Needed: the last link of all five digits of a prosthetic hand, one design for fingers and thumb. 500 a year.

Measured from its hinge, with angles from the digit's line toward the palm:
- Hinge: 2 mm pin in a fork 14 mm wide with an 8.6 mm slot. The fork's round cheeks have a 3.5 mm radius.
- A bar, 1.5 mm thick and in the mid-plane, turns the link by a 2 mm pin at 4.8 mm, 75°.
- Travel: 0 to 60° on the fingers, −25 to 24° on the thumb, where 0° is a bend of 14° from the thumb's line toward the palm. On a finger, the fork offers a flat behind the hinge for the straight stop, and a face at 165°, between 5.8 and 7.3 mm out, for the shut stop.
- A soft, stretchy cap, 1.1 mm thick, covers the end and must not pull off. It has an inner bead, 0.5 mm high, from 8 to 10 mm. With the cap on, the digit ends at 26 mm.
- Pinch force on the tip: 13 N.

One shape for five digits makes 500 a year, still few enough to print in ABS. It lies on its back, solid, with the layers along the finger.

An 8 mm tongue turns in the fork with 0.3 mm a side. A 2 mm slot through its palm side takes the bar. In a 13 N pinch the bar pulls with about 13 × 26 / 4.2 = 80 N, which its pin spreads over 6 mm of plastic: under 7 MPa.

A lug on the tongue, 7 mm in radius, ends at 105°. It meets the fork's face at 165° after exactly 60°, so the stop is hidden in the joint. The palm side is cut back by 40° to let the tip fold.

The end is a rounded loft that reaches 24.9 mm from the hinge, to leave room for the cap. A groove 0.5 mm deep, from 8 to 10 mm, locks the cap's bead without glue, so a worn cap can be peeled off.

The model, in build123d:

```python
"""Fingertip link."""

import math
from bisect import bisect
from functools import cache
from itertools import accumulate
from build123d import *

PLAY = 0.3  # between printed faces that move
LEAD_IN = 0.3
FAR = 60  # overrun of cuts
PIN_D = 2
REAM = 0.03
TIP_L = 26
MIDDLE_W = 14
HUB_R = 5.5
TONGUE_W = 8
END_CHEEK_R = 3.5
END_MITRE = 40
END_LUG = (7, 105)  # radius and angle of the fingertip's closing stop
SECOND_BAR = ((3.4, -30), (4.8, 75))
BAR_SLOT = 2
CAP_WALL = 1.1
CAP_BEAD, CAP_BEAD_Z = 0.5, (8, 10)
TIP_ROWS = [(-7, -6.9, 6.9, -7.6, 7.1, 3.6, 4), (4.5, -6.9, 6.9, -7.5, 7, 3.6, 4), (11, -6.1, 6.1, -6.7, 6.6, 3, 3), (18, -5.5, 5.5, -5.9, 6.1, 2.5, 2.5)]
ABOVE = (Align.CENTER, Align.CENTER, Align.MIN)
BELOW = (Align.CENTER, Align.CENTER, Align.MAX)


def sin(degrees):
    return math.sin(math.radians(degrees))


def cos(degrees):
    return math.cos(math.radians(degrees))


def polar(r, angle):
    """The y and z of a point near a hinge."""
    return r * sin(angle), r * cos(angle)


def block(x, y, z, mode=Mode.ADD):
    """A box between two values on each axis, as a feature of the part in work."""
    with Locations((sum(x) / 2, sum(y) / 2, sum(z) / 2)):
        Box(abs(x[1] - x[0]), abs(y[1] - y[0]), abs(z[1] - z[0]), mode=mode)


def post(places, d, length, mode=Mode.ADD):
    """A cylinder from each place along its z; backward if the length is negative."""
    with Locations(*places):
        Cylinder(d / 2, abs(length), align=ABOVE if length > 0 else BELOW, mode=mode)


def bore(places, d, length):
    post(places, d, length, Mode.SUBTRACT)


def lead_in(places, d, size=LEAD_IN, mode=Mode.SUBTRACT):
    """Chamfers the mouths of holes that run against z from these places."""
    with Locations(*places):
        Cone(d / 2, d / 2 + size, size, align=BELOW, mode=mode)


def cross_hole(at, d, width):
    """A pin's hole along x, at this y and z, with a lead-in at both faces."""
    ends = [Pos(side * width / 2, *at) * Rot(0, side * 90, 0) for side in (-1, 1)]
    bore([Pos(-width, *at) * ALONG_X], d, 2 * width)
    lead_in(ends, d)


def outline_at(z, x0, x1, y0, y1, n_back, n_palm, widest):
    """Two half superellipses that meet at the widest line."""
    x, half, edges = (x0 + x1) / 2, (x1 - x0) / 2, []
    for high, n in ((y0 - widest, n_back), (y1 - widest, n_palm)):
        turns = [k * 180 / 400 for k in range(401)]
        fine = [Vector(x + half * math.copysign(abs(cos(t)) ** (2 / n), cos(t)), widest + high * (sin(t) ** (2 / n) if 0 < t < 180 else 0), z) for t in turns]
        run = [0, *accumulate((b - a).length for a, b in zip(fine, fine[1:]))]
        spots = [(bisect(run, s := run[-1] * k / 14) - 1, s) for k in range(1, 14)]
        points = [fine[0], *(fine[i] + (fine[i + 1] - fine[i]) * ((s - run[i]) / (run[i + 1] - run[i])) for i, s in spots), fine[-1]]
        ways = [Vector(0, math.copysign(run[-1] / 14, way * high), 0) for way in (1, -1)]
        edges.append(Edge.make_spline(points, ways, parameters=list(range(15)), scale=False))
    return Wire(edges)


def even(rows, count):
    """Rows at even steps, on curves that pass through the given ones and never overshoot them."""
    steps = [math.hypot(b[0] - a[0], max(abs(v - u) for u, v in zip(a[1:5], b[1:5]))) for a, b in zip(rows, rows[1:])]
    rates = [[(v - u) / h for u, v in zip(a, b)] for a, b, h in zip(rows, rows[1:], steps)]
    slopes = [rates[0], *([2 * p * q / (p + q) if p * q > 0 else 0 for p, q in zip(a, b)] for a, b in zip(rates, rates[1:])), rates[-1]]
    out = []
    for i in range(count):
        s, k = i * sum(steps) / (count - 1), 0
        while k < len(steps) - 1 and s > steps[k]:
            s, k = s - steps[k], k + 1
        t, h = s / steps[k], steps[k]
        out.append([(1 + 2 * t) * (1 - t) ** 2 * a + t * (1 - t) ** 2 * h * p + t * t * (3 - 2 * t) * b + t * t * (t - 1) * h * q for a, b, p, q in zip(rows[k], rows[k + 1], slopes[k], slopes[k + 1])])
    return out


def body(rows, wall=0, widest=0, count=16):
    """A smooth solid along z through the rows, or the one that lies a wall inside it."""
    rows = even(rows, count)
    near = [(rows[max(k - 1, 0)], rows[min(k + 1, count - 1)]) for k in range(count)]
    inner = [(r[0], *(r[i] + wall * math.hypot(1, (b[i] - a[i]) / (b[0] - a[0])) * (1 if i % 2 else -1) for i in range(1, 5)), *r[5:]) for r, (a, b) in zip(rows, near)]
    return Solid.make_loft([outline_at(*r, widest) for r in inner])


@cache
def tip_body(grow=0, start=None):
    """The fingertip with its round end: bare, or shrunk by a negative grow to the floor of the cap's groove."""
    rows = [(z, x0 - grow, x1 + grow, y0 - grow, y1 + grow, *n) for z, x0, x1, y0, y1, *n in TIP_ROWS if start is None or z >= start]
    z, x0, x1, y0, y1, n, _ = rows[-1]
    rise = TIP_L - CAP_WALL + grow - z
    dome = [(z + rise * sin(a) / sin(78), x0 * cos(a), x1 * cos(a), y0 * cos(a) ** 0.75, y1 * cos(a) ** 0.75, n, n) for a in (25, 45, 62, 78)]
    return body(rows + dome, count=14)


ALONG_X = Rot(0, 90, 0)


def fan(r, start, end):
    """A slice of a disc between two angles, for a side view."""
    with BuildSketch() as piece:
        Circle(r)
        Polygon((0, 0), *[polar(2 * r, end + (start - end) * k / 4) for k in range(5)], align=None, mode=Mode.INTERSECT)
    return piece.sketch


def sides(width):
    """The two planes from which the room beside a tongue is cut, both looking to +x."""
    return [Plane.YZ.offset(width / 2), Plane.YZ.offset(-width / 2 - FAR)]


@cache
def tip_core():
    """The fingertip with the groove that holds its cap's bead."""
    with BuildPart() as groove:
        block((-FAR, FAR), (-FAR, FAR), CAP_BEAD_Z)
        add(tip_body(-CAP_BEAD), mode=Mode.SUBTRACT)
    with BuildPart() as core:
        add(tip_body())
        add(groove.part, mode=Mode.SUBTRACT)
    return core.part


with BuildPart() as link:
    add(tip_core())
    with BuildSketch(Plane.YZ):  # tongue, with the lug that stops the shut joint
        add(fan(16, 90 - END_MITRE, 270))
        Circle(HUB_R, mode=Mode.SUBTRACT)
        add(fan(END_LUG[0], 0, END_LUG[1]), mode=Mode.SUBTRACT)
    extrude(amount=MIDDLE_W, both=True, mode=Mode.SUBTRACT)
    with BuildSketch(*sides(TONGUE_W)):
        add(fan(16, 90 - END_MITRE, 270))
        Circle(END_CHEEK_R + PLAY)
    extrude(amount=FAR, mode=Mode.SUBTRACT)
    block((-BAR_SLOT / 2, BAR_SLOT / 2), (-2.5, FAR), (-FAR, 3.7), Mode.SUBTRACT)
    cross_hole((0, 0), PIN_D + REAM, TONGUE_W)
    cross_hole(polar(*SECOND_BAR[1]), PIN_D - REAM, TONGUE_W)

result = link.part
```
